This is the folding pull of a plug-in power module, 30,000 a year, used by hand with a design pull of 150 N. It turns on two 2 mm pins on one upright axis, 10.35 mm ahead of the module's face, in two posts of 7 mm diameter whose centres are 32 mm apart; each post has a slot 3.4 mm wide that also holds a 0.5 mm wave washer, with its floor 3.25 mm behind the pin's centre. It must fold flat to either side over parts that stand 4 mm off the face, staying within 48 mm of the axis on the left and 51 mm on the right, and leave room for fingers when swung out.

A bail bent from one rod needs no joints. I take 6 mm cold-heading steel, nickel plated after machining. Between the arms the 150 N gives at most 150 × 32 / 4 = 1,200 N·mm, or 57 MPa.

The grip's centreline is 32 mm from the pins, so the handle reaches 35 mm when folded, inside both limits. At its stops it clears the 4 mm parts by 1 mm. Swung out, it leaves 26 mm between the arms and 39 mm to the face. Both corners share one 6 mm bend radius.

The ends are milled to flats 2.9 mm thick, which with the washer fill the 3.4 mm slot. The flats run 6 mm from the pin, past the post's 3.5 mm radius. Each end is rounded to 3 mm about its pin, leaving 0.25 mm to the slot's floor, so the flats meet that floor about 4° past folded and stop the swing. The eyes are 2.15 mm and drilled in line.

The part in OpenSCAD (millimetres):

```openscad
// Handle.

$fn = 96;

FAN_PITCH = 32;
ROD = 6;
REACH = 32;
ROD_BEND = 6;
// the flat ends, measured from the pin
TANG = 2.9;
TANG_L = 6;
TANG_R = 1;
PIN_EYE = 2.15;

arm = FAN_PITCH / 2;
eps = 0.01;

module rod() {
    // grip
    translate([-REACH, 0, 0])
        cylinder(h = 2 * (arm - ROD_BEND + eps), d = ROD, center = true);

    for (side = [0, 1]) mirror([0, 0, side]) {
        // bend
        translate([-REACH + ROD_BEND, 0, arm - ROD_BEND])
            rotate([90, 0, 0])
                rotate(90)
                    rotate_extrude(angle = 90)
                        translate([ROD_BEND, 0]) circle(d = ROD);
        // arm
        translate([-REACH + ROD_BEND - eps, 0, arm])
            rotate([0, 90, 0])
                cylinder(h = REACH - ROD_BEND + ROD / 2 + 2 * eps, d = ROD);
    }
}

module flats() {
    for (z = [arm, -arm], side = [1, -1])
        translate([0, 0, z + side * (TANG + ROD) / 2])
            rotate([90, 0, 0])
                linear_extrude(2 * ROD, center = true)
                    offset(r = TANG_R) offset(delta = -TANG_R)
                        square([2 * TANG_L, ROD], center = true);
}

// the ends are round about the pins
module ends() {
    linear_extrude(2 * FAN_PITCH, center = true)
        difference() {
            translate([0, -ROD]) square([ROD, 2 * ROD]);
            circle(d = ROD);
        }
}

module pin_eyes() {
    cylinder(h = 2 * FAN_PITCH, d = PIN_EYE, center = true);
}

module handle() {
    difference() {
        rod();
        flats();
        ends();
        pin_eyes();
    }
}

handle();
```
